Core of a toy quadcopter, glowing round each rotor. Datum: centre, ground z 0, tail +x; "out" means along ±x and ±y.
- Rotor axes x, y ±43.5; propellers sweep 68. Feet 5.7 inboard share a 25 N press.
- Drive housings seat from below at z 23; ovals to z 26.8, radii 5.67 (rotor) and 4.67 (motor), two catches 4 wide holding at z 27.15. Hubs of 3.6 turn above.
- Light strips 6 x 240; covers of radii 37.85 to 40.53 from z 30.3, three hooks catching at 25.2.
- Board: underside 27.2, 1.4 screws 26.2 out.
- Canopy: 1.6 dowels 32.5 out, except at the head; posts at z 25.9, 38 out, take 1.4 screws from below.
- Upright sensor boards 5.6 x 5.4 x 0.8, 52.9 out, centre z 26.6.
- Floor sensors pass at y -20.3 (4.6 round) and y 16 to 24.
- Belly under z 23, 1.4 pegs 44 out; soft cell beneath.
- Motors of 7 stand in the housings, tops at z 23.2; each has two 0.65 leads to the board, with a plug 4.2 x 4.5. The cell's 1.2 leads loop up near x 20, out to y ±10.
- 200,000 yearly.

Glow, thin walls and volume point to translucent ABS, injection moulded. Rings, spokes, pods and floor are one piece, because joints between them would have to carry bending.

Each ring is 83 across with a bore of 73.4, which clears the propeller's sweep by 2.7 in plan. Its two walls form the light channel, and six ribs stop the cover.

Three hollow, roof-shaped spokes, 6 wide with 0.9 walls, carry each pod. A foot's 6.25 N acts 31 from the inner spoke's root. On about 5.5 mm³ that is 35 MPa if this spoke works alone, close to ABS's yield near 40; the ring and the other spokes help.

Notches in the pods leave 0.2 under the housings' catches. Hexagonal holes, 1.51 across flats, grip the 1.6 dowels by crushing slightly. The sensor slots leave 0.05 at each face. The mould feeds the floor outboard of the cell, so no gate stub touches the pouch.

CAD program (CadQuery, mm):

```python
"""Frame."""

from math import asin, cos, radians, sin, sqrt, tan
import cadquery as cq

WALL = 0.9  # the mouldings' wall
PLATE = 1  # wide flat walls
LEAN = tan(radians(0.75))  # draft, per mm of height
CORNER_R = 0.5  # half a wall, in the mouldings' inside corners
GATE_ROOM = 0.5  # free in front of a gate's vestige
LEAD_IN = 0.3
PLAY = 0.15  # between mouldings
UP = (True, True, False)
PITCH = 87  # from rotor to rotor
HALF = PITCH / 2
RING_R = 41.5
RING_BORE_R = 36.7
RING_BOTTOM = 23
RING_TOP = 31
RING_EDGE = 0.4
RING_SHOULDER_R = 0.6
FLOOR_TOP = RING_BOTTOM + WALL
CHANNEL_IN_R = 37.7
CHANNEL_OUT_R = 40.5
RIM_BOTTOM = 30.3
HOOK_W = 2  # one hook at each spoke
HOOK_Z = 25.2  # its catching face
RIM_STOPS = 6
FEED_ANGLE = 12  # of the notch for the light leads, from the inner spoke
CANOPY_REST_ANGLE = 18  # of the two ribs that bear the canopy, from the inner spoke
FEED_W = 2.4
FEED_Z = 28.6
SPOKES = 3
SPOKE_W = 6
SPOKE_EAVES = 25.3
SPOKE_RIDGE = 27.7  # where the roof's slopes would meet
SPOKE_RIDGE_R = 1.6
SPOKE_EAVES_R = 1.2
WIRE_CLIPS = (18, 30)  # radii of the ribs that pinch the motor leads
CLIP_GAP = 1.24
TUNNEL_W = 2  # under the ring, for the motor leads
TUNNEL_TOP = 24.2
POD_R = 6.6  # round the rotor
POD_NOSE_R = 5.6  # round the motor
POD_TOP = 28
POD_WALL = 0.95
POD_CEILING = POD_TOP - WALL
POD_SHOULDER_R = 1
POD_HOLE_D = 4.2  # round the gear's hub
SEAT_TAPER = 0.05  # of the cup's seat
POD_SKIN = [(RING_BOTTOM, 0), (RING_BOTTOM + RING_EDGE, 0), (POD_TOP, 0.06)]  # height, and how far inside the oval
POD_WELL = [(RING_BOTTOM, POD_WALL - 0.2), (RING_BOTTOM + LEAD_IN, POD_WALL), (POD_CEILING, POD_WALL + SEAT_TAPER)]
CATCH_X = 4.2  # two sprung catches of each cup hook over the pod's flanks
CATCH_W = 4
CATCH_Z = 27.15  # their catching faces
CATCH_ROOM = 0.2  # under the barbs when the cup is seated, for the scatter of both mouldings
CATCH_BARB = 0.5
KEEPER_L = 2.6
DIMPLE_D = 1.6  # in the pod's ceiling, over the pinion's gate
MODULE = 0.3
PINION_TEETH = 10
GEAR_TEETH = 28
OFFSET = MODULE * (PINION_TEETH + GEAR_TEETH) / 2  # from rotor to motor
PINION_Z = 24
PINION_W = 2.8
MOTOR_D = 7
MOTOR_FACE = 23.2
CUP_WALL = 0.8
BRIDGE_END = 55.5
SENSOR_Z = 26.6
SENSOR_X = 52.5  # the back of its board
SENSOR_W = 5.6
SENSOR_PLAY = 0.05  # at each face, in its slot
SENSOR_WAY = 4.7  # between the slot's ribs
WEB_AT = (46, 48.4)  # two webs tie ring to ring in each bridge
WEB_T = 1.2
WEB_TOP = 28.6  # the sensor's leads pass over them
WINDOW_D = 3.3
WINDOW_MOUTH_D = 4.6
WIRE_WINDOW_D = 8  # for the motor plugs
WIRE_WINDOW_AT = 17.1
EYE_AT = 20.3
SLEEVE_D = 4.6
LEG_PITCH = 2.54
RECEIVER = (5, 6.95, 2.8)  # its body: wide, long, thick
RECEIVER_BEND = 1  # from its body to the row of legs
RECEIVER_AT = 16.15  # the row of legs
DECK_TOP = 30.4
DECK_BOTTOM = DECK_TOP - PLATE
DOWEL_AT = 32.5  # on every arm but the head, so that the canopy goes on one way only
DOWEL_D = 1.6
DOWEL_PRESS = 0.09  # on the flats of a hexagon, which crush; it keeps the canopy on while the body is turned over for its screws
BODY_SCREW_AT = 38
PILOT_D = 1.1
CLEAR_D = 1.6  # in the board and the frame
POST_D = 3
BOSS_TOP = 25.9  # the canopy's posts land on bosses of the frame, above the sensor leads
PEG_AT = 44
PEG_D = 1.4
GUIDE_Y = 10.3  # inside the belly's two walls, which centre the cell and keep the door's ribs down
CONNECTOR_AT = (20.6, 16.1)  # x and z of the plug and socket, which lie across the bay behind the cell
BOARD_Z = 27.2
BOARD_T = 0.8
BOARD_SCREW_AT = 26.2
BOARD_REST_AT = (14, 4)  # two posts that back the board behind the switch
BOARD_REST_D = 2
CELL_HOLES_AT = 20.2  # for the flying lead
BT2 = (2, 2, 3.2, 7, 4.5, 12, 1)  # BT2.0, for one lithium cell


def move(x, y=0, z=0):
    return cq.Location(cq.Vector(x, y, z))


def turn(angle):
    """A turn about z."""
    return cq.Location(cq.Vector(0, 0, 0), cq.Vector(0, 0, 1), angle)


def polar(radius, count, start=0):
    """Places round z, each with its +x outward."""
    return [turn(start + 360 * k / count) * move(radius) for k in range(count)]


def placed(body, places):
    """Copies of a body."""
    return cq.Workplane().newObject([shape.moved(place) for place in places for shape in body.vals()])


ARMS = polar(0, 4)  # tail, right, head, left
RINGS = [arm * move(HALF, HALF) * turn(225) for arm in ARMS]  # each with its +x toward the centre
POD_SLOPE = asin((POD_R - POD_NOSE_R) / OFFSET)  # of a pod's straight flanks
FEED_SIDES = (-1, 1, -1, 1)  # each ring's notch opens toward the right or the left arm
FEEDS = [ring * turn(side * FEED_ANGLE) for ring, side in zip(RINGS, FEED_SIDES)]
DOWELS = [arm * move(DOWEL_AT) for arm in (ARMS[0], ARMS[1], ARMS[3])]


def outline(points):
    """A polygon; a third number is the radius that rounds its corner."""
    sketch = cq.Sketch().polygon([p[:2] for p in points] + [points[0][:2]])
    for x, y, radius in (p for p in points if len(p) == 3):
        sketch = sketch.vertices(cq.selectors.NearestToPointSelector((x, y, 0))).fillet(radius).reset()
    return sketch


def turned(points):
    """A body of revolution about z, from (radius, height) points."""
    return cq.Workplane("XZ").placeSketch(outline(points)).revolve(360, (0, 0, 0), (0, 1, 0))


def stacked(sections, top_r=0):
    """A body through (height, sketch) sections, with its top edge rounded."""
    body = cq.Workplane().placeSketch(*[sketch.moved(move(0, 0, z)) for z, sketch in sections]).loft(ruled=True)
    return body.faces(">Z").edges().fillet(top_r) if top_r else body


def oval(inset):
    """A pod's outline round rotor and motor."""
    big, small = POD_R - inset, POD_NOSE_R - inset
    ax, ay, bx, by = big * sin(POD_SLOPE), big * cos(POD_SLOPE), OFFSET + small * sin(POD_SLOPE), small * cos(POD_SLOPE)
    wire = (
        cq.Workplane()
        .moveTo(ax, ay)
        .threePointArc((-big, 0), (ax, -ay))
        .lineTo(bx, -by)
        .threePointArc((OFFSET + small, 0), (bx, by))
        .close()
    )
    return cq.Sketch().face(wire.val())


def hexagon(flats):
    r = flats / 2 / cos(radians(30))
    return outline([(r * cos(radians(60 * k)), r * sin(radians(60 * k))) for k in range(6)])


def oval_body(rows, top_r=0):
    return stacked([(z, oval(inset)) for z, inset in rows], top_r)


def drafted_block(length, width, bottom, top, lean=LEAN):
    """A block of these sizes at its bottom, which narrows upward, or widens if lean is negative."""
    plan = lambda rise: outline([(sx * (length / 2 - lean * rise), sy * (width / 2 - lean * rise)) for sx, sy in ((-1, -1), (1, -1), (1, 1), (-1, 1))])
    return stacked([(z, plan(z - bottom)) for z in (bottom, top)])


def prism(side, y0, y1):
    """An outline of (x, z) points, drawn out along y."""
    return cq.Workplane("XZ", origin=(0, y0, 0)).placeSketch(outline(side)).extrude(y0 - y1)


def spoke(inset, length):
    """A spoke with its roof-shaped section, or the hollow under it."""
    half = SPOKE_W / 2 - inset
    side = [(half, RING_BOTTOM), (half, RING_BOTTOM + RING_EDGE), (half - 0.04, SPOKE_EAVES - 0.5 * inset, SPOKE_EAVES_R - inset)]
    section = outline(side + [(0, SPOKE_RIDGE - 1.3 * inset, SPOKE_RIDGE_R - inset)] + [(-y, *rest) for y, *rest in reversed(side)])
    return cq.Workplane("YZ").placeSketch(section).extrude(length)


def sensor_window():
    """With its countersunk mouth; half lies in the frame and half in the canopy."""
    r, back, mouth = WINDOW_D / 2, BRIDGE_END - PLATE, BRIDGE_END - 0.6
    window = turned([(0, back), (r, back), (r, mouth), (WINDOW_MOUTH_D / 2, BRIDGE_END), (0, BRIDGE_END)])
    return window.rotate((0, 0, 0), (0, 1, 0), 90).translate((0, 0, SENSOR_Z))


def cross_wall(start, end, flank, root, edge):
    """A wall from ring to ring across the +x bridge; it thins from the height of its root to that of its edge."""
    lean = 1.5 * LEAN * abs(edge - root)
    front, back = [HALF - sqrt((flank + 0.1) ** 2 - (x - HALF) ** 2) for x in (start, end)]
    plan = lambda less: outline([(start + less, less - front), (end - less, less - back), (end - less, back - less), (start + less, front - less)])
    return stacked([(root, plan(0)), (edge, plan(lean))])


def sensor_holder(flank):
    """The bridge's end wall, and behind it the ribs between which the sensor's edges slide down."""
    back, front, inner = SENSOR_X - SENSOR_PLAY, SENSOR_X + BOARD_T + SENSOR_PLAY, BRIDGE_END - PLATE
    mouth = SENSOR_Z - LEAD_IN
    slot = prism([(back, FLOOR_TOP), (front, FLOOR_TOP), (front, mouth), (front + 0.2, SENSOR_Z), (back - 0.2, SENSOR_Z), (back, mouth)], -SENSOR_W, SENSOR_W)
    way = drafted_block(SENSOR_WAY, SENSOR_WAY, FLOOR_TOP, SENSOR_Z, -LEAN).translate((inner - SENSOR_WAY / 2, 0, 0))
    return cross_wall(back - PLATE, BRIDGE_END, flank, FLOOR_TOP, SENSOR_Z).cut(slot).cut(way)


def ring_notches():
    """Under a ring: a window at each spoke for the rim's hook, and the tunnel for the motor leads."""
    base = (0, 0, RING_BOTTOM)
    hook = cq.Workplane(origin=base).box(1.5, HOOK_W + 0.4, HOOK_Z + 0.1 - RING_BOTTOM, centered=UP)
    tunnel = cq.Workplane(origin=base).box(7, TUNNEL_W, TUNNEL_TOP - RING_BOTTOM, centered=UP)
    return tunnel.translate(((CHANNEL_IN_R + CHANNEL_OUT_R) / 2, 0, 0)).union(placed(hook, polar(CHANNEL_IN_R - 0.5, SPOKES)))


def catch_ways():
    """The notches in a pod's shoulder that the cup's catches fill."""
    sill, room = CATCH_Z - CATCH_ROOM, POD_WALL + CUP_WALL + CATCH_BARB + 0.1
    ways = drafted_block(CATCH_W + 2 * PLAY, 2 * POD_R + 1, sill, POD_TOP + 1, -LEAN).translate((CATCH_X, 0, 0))
    return ways.cut(oval_body([(sill, room), (POD_TOP + 1, room + SEAT_TAPER)]))


def pod_well():
    """The cup's seat. Its ceiling is rounded into the wall except behind the catches, and has a dimple for the pinion's gate."""
    crown = PINION_Z + PINION_W + GATE_ROOM
    behind = cq.Workplane(origin=(CATCH_X, 0, RING_BOTTOM)).box(CATCH_W + 2 * PLAY, 3 * POD_R, POD_TOP - RING_BOTTOM, centered=UP)
    dimple = turned([(0, POD_CEILING), (DIMPLE_D / 2 + LEAD_IN, POD_CEILING), (DIMPLE_D / 2, crown), (0, crown)])
    return (
        oval_body(POD_WELL)
        .intersect(behind)
        .union(oval_body(POD_WELL, top_r=CORNER_R))
        .union(dimple.translate((OFFSET, 0, 0)))
    )


def ring_root():
    """The blend between a ring's outer wall and the frame's floor."""
    wall = lambda z: RING_R - LEAN * (z - RING_BOTTOM - RING_EDGE)
    top, toe = FLOOR_TOP + PLATE, RING_R + CORNER_R
    return turned([(RING_R - 0.2, RING_BOTTOM), (toe, RING_BOTTOM), (toe, FLOOR_TOP), (wall(FLOOR_TOP), FLOOR_TOP, CORNER_R), (wall(top), top), (RING_R - 0.2, top)])


def guard():
    """One ring with its light channel, spokes and pod; the inner spoke lies along +x."""
    waist = RING_BOTTOM + RING_EDGE
    lean, floor_lean = LEAN * (RING_TOP - waist), LEAN * (RING_TOP - FLOOR_TOP)
    spokes = placed(spoke(0, RING_BORE_R + 0.6), polar(0, SPOKES)).combine()
    clips = (
        cq.Workplane(origin=(0, 0, RING_BOTTOM))
        .pushPoints([(x, side * (CLIP_GAP + SPOKE_W) / 2) for x in WIRE_CLIPS for side in (-1, 1)])
        .box(WALL, SPOKE_W, 5, centered=UP)
    )
    hollows = (
        placed(spoke(WALL, RING_BORE_R - 0.1), polar(0, SPOKES))
        .combine()
        .cut(oval_body([(RING_BOTTOM, -0.02), (POD_TOP, -0.02)]))
        .cut(clips)
    )
    ring = turned([
        (RING_BORE_R + RING_EDGE, RING_BOTTOM), (RING_R - RING_EDGE, RING_BOTTOM), (RING_R, waist),
        (RING_R - lean, RING_TOP, RING_SHOULDER_R), (CHANNEL_OUT_R, RING_TOP),
        (CHANNEL_OUT_R - floor_lean, FLOOR_TOP, CORNER_R), (CHANNEL_IN_R + floor_lean, FLOOR_TOP, CORNER_R), (CHANNEL_IN_R, RING_TOP),
        (RING_BORE_R + lean, RING_TOP, RING_SHOULDER_R), (RING_BORE_R, waist)])
    ring = ring.union(spokes).union(oval_body(POD_SKIN, top_r=POD_SHOULDER_R))
    # the rim stops on these ribs
    ring = ring.union(placed(drafted_block(1.6, 1.05, FLOOR_TOP, RIM_BOTTOM), polar(CHANNEL_OUT_R - 0.2, RIM_STOPS, 180 / RIM_STOPS)))
    rests = [turn(side * CANOPY_REST_ANGLE) * move(RING_R + 0.45) for side in (-1, 1)]
    ring = ring.union(placed(drafted_block(1.9, 1.1, FLOOR_TOP, DECK_BOTTOM), rests))
    ring = ring.cut(hollows).cut(pod_well()).cut(ring_notches()).cut(catch_ways())
    ring = ring.cut(cq.Workplane(origin=(0, 0, POD_CEILING)).circle(POD_HOLE_D / 2).extrude(WALL))
    # keeps the motor down in its cup
    keeper = drafted_block(KEEPER_L, PLATE, MOTOR_FACE + 0.2, POD_CEILING, -LEAN)
    ring = ring.union(keeper.translate((OFFSET + POD_NOSE_R - 0.7 - KEEPER_L / 2, 0, 0)))
    # the motor leads leave the pod here
    return ring.cut(cq.Workplane(origin=(OFFSET + POD_NOSE_R, 0, RING_BOTTOM)).box(2 * (POD_NOSE_R - MOTOR_D / 2), TUNNEL_W, 1.8, centered=UP))


def floor(flank, height):
    """What lies between the four rings, out to the ends of the arms, with its windows."""
    receiver_l = RECEIVER_BEND + RECEIVER[1]

    def window(x, y, width, length, radius):
        return cq.Workplane(origin=(x, y, RING_BOTTOM)).rect(width, length).extrude(height).edges("|Z").fillet(radius)

    return (
        cq.Workplane(origin=(0, 0, RING_BOTTOM))
        .rect(2 * BRIDGE_END, 2 * BRIDGE_END)
        .extrude(height)
        .rarray(PITCH, PITCH, 2, 2)
        .circle(flank)
        .cutBlind(height)
        .polarArray(WIRE_WINDOW_AT, 45, 360, 4)
        .circle(WIRE_WINDOW_D / 2)
        .cutBlind(height)
        .pushPoints([(0, -EYE_AT)])
        .circle(SLEEVE_D / 2 + LEAD_IN)
        .cutBlind(height)
        .polarArray(PEG_AT, 0, 360, 4)
        .circle(PEG_D / 2 + 0.2)
        .cutBlind(height)
        # the loops of the cell's leads rise into this window
        .cut(window((CONNECTOR_AT[0] + CELL_HOLES_AT) / 2, 0, BT2[2] + 1.6, 2 * GUIDE_Y, 0.5))
        .cut(window(0, RECEIVER_AT + receiver_l / 2 - 0.15, 2 * LEG_PITCH + 1.2, receiver_l + 1, 0.3))
    )


def make_frame():
    """The four guards on one floor. The floor's underside is the cell's ceiling, and has no gate or stub over the cell."""
    flank, collar = RING_R - 0.6, FLOOR_TOP + DOWEL_D
    frame = floor(flank, WALL)
    blend, root = floor(flank, WALL + CORNER_R), ring_root()
    for ring in RINGS:
        frame = frame.union(blend.intersect(placed(root, [ring])))

    frame = frame.union(placed(sensor_holder(flank), ARMS))
    for x in WEB_AT:
        frame = frame.union(placed(cross_wall(x - WEB_T / 2, x + WEB_T / 2, flank, FLOOR_TOP, WEB_TOP), ARMS))
    frame = frame.cut(placed(sensor_window(), ARMS))

    post = turned([(0, FLOOR_TOP), (POST_D / 2 + 0.05, FLOOR_TOP), (POST_D / 2, BOARD_Z), (0, BOARD_Z)])
    screws = polar(BOARD_SCREW_AT, 4)
    frame = frame.union(placed(post, screws)).cut(placed(pilot_hole(PILOT_D, BOARD_Z, RING_BOTTOM), screws))

    # the sensor leads lie in the grooves on either side
    boss = turned([(0, FLOOR_TOP), (POST_D / 2 + 0.08, FLOOR_TOP), (POST_D / 2 + 0.05, BOSS_TOP), (0, BOSS_TOP)])
    screws = polar(BODY_SCREW_AT, 4)
    frame = frame.union(placed(boss, screws)).cut(placed(pilot_hole(CLEAR_D, RING_BOTTOM, BOSS_TOP), screws))

    socket = turned([(0, FLOOR_TOP), (DOWEL_D / 2 + WALL, FLOOR_TOP), (DOWEL_D / 2 + WALL - 0.03, collar), (0, collar)])
    grip = stacked([(z, hexagon(DOWEL_D - less)) for z, less in ((RING_BOTTOM, DOWEL_PRESS), (collar - LEAD_IN, DOWEL_PRESS), (collar, -0.2))])
    frame = frame.union(placed(socket, DOWELS)).cut(placed(grip, DOWELS))

    rest = turned([(0, FLOOR_TOP), (BOARD_REST_D / 2, FLOOR_TOP), (BOARD_REST_D / 2 - 0.05, BOARD_Z - 0.1), (0, BOARD_Z - 0.1)])
    frame = frame.union(placed(rest, [move(BOARD_REST_AT[0], side * BOARD_REST_AT[1]) for side in (-1, 1)]))

    frame = frame.union(placed(guard(), RINGS))
    notch = drafted_block(2, FEED_W, FEED_Z - 0.6, RING_TOP, -LEAN)
    return frame.cut(placed(notch, [feed * move(RING_R - 0.5) for feed in FEEDS]))


def pilot_hole(d, mouth, end, taper=0.03):
    """A cored hole for a screw or a shaft, with a lead-in at its mouth."""
    lead = LEAD_IN if end > mouth else -LEAD_IN
    return turned([(0, mouth), (d / 2 + 0.15, mouth), (d / 2 + taper, mouth + lead), (d / 2 - taper, end), (0, end)])


result = make_frame()
```
